A 20 × 32 × 7 mm ball bearing slides a little in its housing, and a circlip limits its travel. The circlip's lugs reach inwards as far as 22.9 mm diameter, where they could touch the bearing's turning inner ring. This part goes between the two.
- Housing bore 32.012 mm.
- Bearing: inner ring 23.8 mm outside, turning at 3,000 rpm; outer ring's face from 29 to 32 mm, not turning.
- Space between circlip and bearing 0.7 mm, of which 0.2 must stay free for sliding.
- Only light axial push.
- 5,000 a year.

The part only has to fill 0.5 mm and touch nothing that turns, so it is a flat ring stamped from 0.5 mm spring strip.

Its outside is 31.7 mm, which drops into the bore with about 0.16 mm clearance all round and still covers most of the outer ring's face. The 28.5 mm bore stays 2.3 mm clear of the inner ring.

The bearing's outer ring therefore meets the washer, and the circlip's lugs stay about 0.5 mm away from the inner ring. The remaining 0.2 mm is the bearing's travel. Both faces are alike, so it can go in either way round.

The part in FreeCAD (millimetres):

```python
"""Support washer."""

import FreeCAD as App
import Part
from FreeCAD import Vector

WASHER_T = 0.5
SUPPORT_BORE, SUPPORT_D = 28.5, 31.7  # the washer that keeps the circlip's lugs off the inner ring

outside = Part.makeCylinder(SUPPORT_D / 2, WASHER_T)
bore = Part.makeCylinder(SUPPORT_BORE / 2, WASHER_T)

result = outside.cut(bore)
Part.show(result)
```
